The charging socket of a pool cleaning robot needs a cover that the owner takes off and puts back for every charge, with wet fingers. Heights are from the top of the port's neck.

- Neck: Ø20 outside, Ø16 bore. Two opposite pins, Ø2.4, stand out to Ø23.4 at -2.6.
- Socket nose inside it: Ø11.4, ending at +1.1. It carries an O-ring of 1.5 mm cord at -0.8, which stands out to Ø12.2.
- The socket's flange closes the gap round the nose at -3.4.
- The port stands in a well with its floor at -7. It is Ø25.8 there, and widens upward by 1° a side.
- No water may reach the contacts at 2 m depth.
- A 1.2 mm cord ties the cover to the robot.
- Sun and chlorinated water; 30,000 a year.

Sealing comes first. A sleeve inside the cap slides over the socket's nose; its Ø11.6 bore squeezes the O-ring by 0.3 mm, or 20 %. Because the ring seals on its diameter, the cap need not be screwed down hard. At 2 m the water presses the cap on with only a few newtons.

An outer skirt, Ø24, goes over the neck with a bayonet slot for each pin. The cap turns 27° to lock, and a small spring finger in each slot clicks over the pin, so the owner feels that it is shut.

The well leaves little room beside the cap, so the grip is on top: a rounded web 4.2 mm thick that stands 11 mm above the lid. A Ø2.6 hole through it takes the cord.

It is moulded in ASA for the sun, with two slides for the slots and a side pin for the cord's hole.

The model, in FreeCAD:

```python
"""Charging cap. Its sleeve slides over the O-ring in the groove of the socket's nose, down to the flange, and a bayonet keeps it there. The top of the port's neck, from which the brief counts heights, is at z = 233."""

import math
import FreeCAD as App
import Part
from FreeCAD import Vector

PORT_WELL_FLOOR = 226
PORT_CAP_D, PORT_CAP_TOP, CORD_EYE_Z = 24, 248.5, 244
PORT_D = 20
PORT_BORE = 16
PORT_TOP = 233
SOCKET_Z = 224
SOCKET_FLANGE = 5.6
SOCKET_NOSE_D = 11.4
CAP_HEAD = PORT_TOP + 1.6
CAP_FOOT = PORT_WELL_FLOOR + 0.5
PORT_PINS = (230.4, 2.4, 11.7, 27)


def slope(degrees):
    return math.tan(math.radians(degrees))


def polygon(points):
    """A closed wire through the points."""
    return Part.makePolygon(points + points[:1])


def rib(at, width, depth, length, draft=0.5):
    """A rib of width x depth at its foot, which narrows upwards by the draft."""
    sections = []
    for height in (0, length):
        x, y = width / 2 - height * slope(draft), depth / 2 - height * slope(draft)
        sections.append(polygon([at + Vector(-x, -y, height), at + Vector(x, -y, height), at + Vector(x, y, height), at + Vector(-x, y, height)]))
    return Part.makeLoft(sections, True, True)


def turned(profile):
    """The (radius, height) outline revolved about the z axis."""
    face = Part.Face(polygon([Vector(x, 0, z) for x, z in profile]))
    return face.revolve(Vector(0, 0, 0), Vector(0, 0, 1), 360)


def bayonet_slots(pins, foot):
    """Two J-shaped slots. Each pin has 0.3 of play over a solid floor, and clicks past the nose of a long spring finger above it"""
    z, d, reach, turn = pins
    r, entry = d / 2, -(reach - 1) * math.sin(math.radians(turn))
    floor, roof, root, tip, end = z - r - 0.3, z + r + 0.1, entry - r - 0.9, -0.4 * r, r + 0.05
    outline = [(root, foot - 1), (entry + r + 0.4, foot - 1), (entry + r + 0.4, floor), (end, floor), (end, roof + r + 1), (root, roof + r + 1), (root, roof + r),
               (tip, roof + r), (tip, roof), (0.05 - r, floor + 0.89 * d), (-2.4 * r, roof), (root, roof)]
    face = Part.Face(polygon([Vector(0.69 * reach, y, height) for y, height in outline]))
    slot = face.extrude(Vector(50, 0, 0))
    return [slot, slot.rotated(Vector(0, 0, 0), Vector(0, 0, 1), 180)]


head, r, skirt, guide, bore, tip = CAP_HEAD, PORT_CAP_D / 2, PORT_D / 2 + 0.25, PORT_BORE / 2 - 0.15, SOCKET_NOSE_D / 2 + 0.1, SOCKET_Z + SOCKET_FLANGE
cap = turned([(0, head + 2.8), (r - 1, head + 2.6), (r, head + 1.6), (r + 0.1, CAP_FOOT), (skirt + 0.4, CAP_FOOT), (skirt + 0.08, CAP_FOOT + 0.4), (skirt, head), (guide, head), (guide - 0.05, tip + 0.4),
              (guide - 0.4, tip), (bore + 0.45, tip), (bore + 0.02, tip + 1.1), (bore - 0.02, head), (0, head)])

grip = rib(Vector(0, 0, head + 1), 4.2, PORT_CAP_D - 1, PORT_CAP_TOP - head, 1.5)
grip = grip.common(Part.makeCylinder(r, 8, Vector(4, 0, PORT_CAP_TOP - r), Vector(-1, 0, 0)))
cap = cap.fuse(grip).removeSplitter()

cord_eye = Part.makeCylinder(1.3, 8, Vector(4, 0, CORD_EYE_Z), Vector(-1, 0, 0))
cap = cap.cut([cord_eye] + bayonet_slots(PORT_PINS, CAP_FOOT))

result = cap.removeSplitter()
Part.show(result)
```
